- Serves as the axle on which the crank grip of a rotary table spins, and ties the grip to the handwheel.
- Datum: the front face of the aluminium handwheel's rim. An M6 thread goes through the rim, which is 12 mm thick.
- The grip is a steel sleeve 50 mm long, standing on the datum. Its bore is 8 mm up to 45.7 mm, then 10.5 mm to the outer end.
- The grip must spin freely however tightly this part is screwed in, with a few tenths of a millimetre of end play.
- The palm passes over the outer end, so nothing may stand out there.
- The hand pushes with up to 55 N, at worst at the grip's outer end.
- It is fitted from the front with a common hand tool, among oil, coolant and chips.
- 1,500 a year are needed.

Tightening must not pinch the grip, so the screw seats on its own shoulder. A 7.8 mm shank stands on the rim and holds the head's underside 46 mm out. The grip's inner step is at 45.7 mm, which leaves 0.3 mm of end play. In the 8 mm bore the shank has 0.2 mm of clearance.

The head is 10 mm in diameter and 4 mm high. It fills the grip's counterbore and ends level with the grip, under the palm. A slot 1.5 mm wide and 1.8 mm deep takes a screwdriver.

The weak place is the 4.6 mm thread relief behind the shoulder. A push of 55 N at the outer end, 52 mm from the first thread, bends it with 55 x 52 / 9.6 mm³ = 300 MPa. That is why the screw is 42CrMo4 and not a plain steel.

It is turned from bar, threaded, slotted and satin chromed. The threaded end is 12 mm long with its relief and reaches right through the rim.

CAD program (build123d, mm):

```python
"""Grip screw. z = 0 is the front face of the handwheel's rim; z runs into the rim, so the head lies at minus z."""

from build123d import *

PITCH = {3: 0.5, 4: 0.7, 5: 0.8, 6: 1, 8: 1.25, 36: 1.5}  # ISO metric coarse; M36 is fine
RELIEF_R = 0.75
GRIP_L = 50
GRIP_BORE = 8
GRIP_HEAD_D, GRIP_HEAD_H, GRIP_THREAD = 10, 4, 12
DRIVER_W, DRIVER_DEEP = 1.5, 1.8  # screwdriver slots
UP = (Align.CENTER, Align.CENTER, Align.MIN)


def chamfered(points):
    """Corners (r, z) of a half section; a corner (r, z, c) is broken by c."""
    corners = []
    for k, (r, z, *c) in enumerate(points):
        if not c:
            corners.append((r, z))
            continue
        for other in points[k - 1], points[(k + 1) % len(points)]:
            step = (Vector(other[:2]) - Vector(r, z)).normalized() * c[0]
            corners.append((r + step.X, z + step.Y))
    return corners


def half_section(points, round_at=()):
    """round_at: radii of the grooves whose corners are rounded."""
    with BuildSketch(Plane.XZ) as section:
        Polygon(*chamfered(points), align=None)
        for r in round_at:
            fillet(section.vertices().filter_by_position(Axis.X, r - 0.01, r + 0.01), RELIEF_R)
    return section.sketch


def stud(d, length):
    """Half section of a threaded end that stands on a shoulder at z = 0: relief, thread, chamfered tip."""
    root, relief = d / 2 - 0.7 * PITCH[d], max(2, 1.6 * PITCH[d])
    return [(root, 0), (root, relief), (d / 2, relief), (d / 2, length, 0.7 * PITCH[d]), (0, length)]


GRIP_SCREW = [(0, -GRIP_L), (GRIP_HEAD_D / 2, -GRIP_L, 0.5), (GRIP_HEAD_D / 2, GRIP_HEAD_H - GRIP_L), (GRIP_BORE / 2 - 0.1, GRIP_HEAD_H - GRIP_L),
              (GRIP_BORE / 2 - 0.1, 0), *stud(6, GRIP_THREAD)]

with BuildPart() as screw:
    revolve(half_section(GRIP_SCREW), Axis.Z)
    with Locations((0, 0, -GRIP_L)):
        Box(GRIP_HEAD_D, DRIVER_W, DRIVER_DEEP, align=UP, mode=Mode.SUBTRACT)

result = screw.part
```
